Both ends of a hair straightener's pivot need a bright round cover that hides the fastener, pushes on by hand without tools and can be taken off again for repair. Each goes on a cheek of 11.3 mm radius whose outer face lies 12.0 mm from the hinge's middle and whose inner face lies at 9.8 mm; two windows go through this cheek, 6.0 to 7.65 mm either side of the pivot's axis and 4.4 mm wide. Behind it turns the other arm's cheek, whose outer face lies at 8.1 mm. The pivot's screw head, 5.6 mm across on a 7 mm washer, stands out to 15.0 mm from the middle. The cap carries no load beyond handling, and 600,000 are needed a year.

A bright metal look at this volume points to ABS, injection moulded and nickel plated, since it takes plating well.

The cap is a shallow cup of 11.4 mm radius, just over the cheek, and 5.35 mm high. Its 1.4 mm wall is cored from behind, and the roof clears the screw head by about 1 mm. A 1.4 mm bevel and a rounded edge soften the rim.

Two catches, 4 mm wide and 1 mm thick, go through the windows. Each barb hooks 0.45 mm behind the cheek, and the window leaves 0.6 mm on the inner side for the catch to bend into as it passes. The barbs' backs are nearly square, so the cap doesn't work loose. Slides in the mould form them.

Both catches stay free of plate from tip to roof, with stop-off lacquer that goes on before the cap is etched for plating. Some 0.03 mm of copper and nickel would make them about ten times as stiff, too stiff to push on by hand, and would crack as they bend. Bare ABS, at 2,300 N/mm², bends easily enough: even if a catch had over its whole 6.5 mm the 1.6 mm thickness that it has on average inside the cup, it would give the 0.45 mm under 3 × 2,300 × (4 × 1.6³ / 12) × 0.45 / 6.5³ = 15 N. With friction on the barbs' slopes, the cap then takes less than 35 N to push on.

Because such barbs don't let go by pulling, a slot 3 mm wide and 0.7 mm high goes through the rim in line with one catch. A thin blade meets this catch 3.3 mm in, presses it inward off the cheek, and then prises the cap off from that side. Prising alone would only pull on the barbs, and could break them.

The model, in CadQuery:

```python
"""Hinge cap. Z runs outward along the pivot's axis from the cap's rim, which lies 12.15 mm from the hinge's middle."""

import math
import cadquery as cq

DRAFT = 0.7
CAP_R, CAP_FACE_R, CAP_Y, CAP_CHAMFER, CAP_WALL = 11.4, 10.2, 17.5, 1.4, 1.4
OUTER_CHEEK = (9.8, 12)
CATCH_X, CATCH_T, CATCH_W, CATCH_LEAD, BARB, BARB_RAMP, PRY_SLOT = 6.6, 1, 4, 1.3, 0.5, 0.15, (3, 0.7)  # the cap's two catches, and its slot for a blade
TAPER = math.tan(math.radians(DRAFT))

CAP_SEAT = OUTER_CHEEK[1] + 0.15
CAP_H, CATCH_DEPTH = CAP_Y - CAP_SEAT, CAP_SEAT - OUTER_CHEEK[0] + 0.05

inner, roof, out, end = CAP_R - CAP_WALL, CAP_H - CAP_WALL, CATCH_X + CATCH_T, -CATCH_DEPTH - CATCH_LEAD

cap = (
    cq.Workplane("XZ")
    .polyline([(0, CAP_H), (CAP_FACE_R, CAP_H), (CAP_R - 0.1, CAP_H - CAP_CHAMFER), (CAP_R, 0),
               (inner, 0), (inner - 0.1, roof - 0.6), (inner - 0.7, roof), (0, roof)])
    .close()
    .revolve(360, (0, 0, 0), (0, 1, 0))
    .faces(">Z").edges().fillet(0.5)
)

# the catches stay bare ABS from tip to roof; stop-off lacquer keeps the plate off them
catches = (
    cq.Workplane("XZ")
    .polyline([(CATCH_X - 0.1, roof + 0.1), (CATCH_X, end), (out - 0.1, end),
               (out + BARB, -CATCH_DEPTH - BARB_RAMP - 0.1), (out + BARB, -CATCH_DEPTH - BARB_RAMP),
               (out, -CATCH_DEPTH), (out, 0), (out + BARB, 0), (out + BARB + 0.05, roof + 0.1)])
    .close()
    .extrude(CATCH_W, both=True)
    .mirror("YZ", union=True)
)

# draft on the catches' sides
top, bottom = roof + 1, end - 1
top_y = CATCH_W / 2 + (top - roof) * TAPER
bottom_y = CATCH_W / 2 - (roof - bottom) * TAPER
drafted = (
    cq.Workplane("YZ")
    .polyline([(-bottom_y, bottom), (bottom_y, bottom), (top_y, top), (-top_y, top)])
    .close()
    .extrude(CAP_R, both=True)
)

pry_slot = (
    cq.Workplane("XY", origin=(-2 * CAP_R, 0, -1))
    .box(CAP_R + CAP_WALL + 0.3, PRY_SLOT[0], PRY_SLOT[1] + 1, centered=(False, True, False))
)

result = cap.union(catches.intersect(drafted)).cut(pry_slot)
```
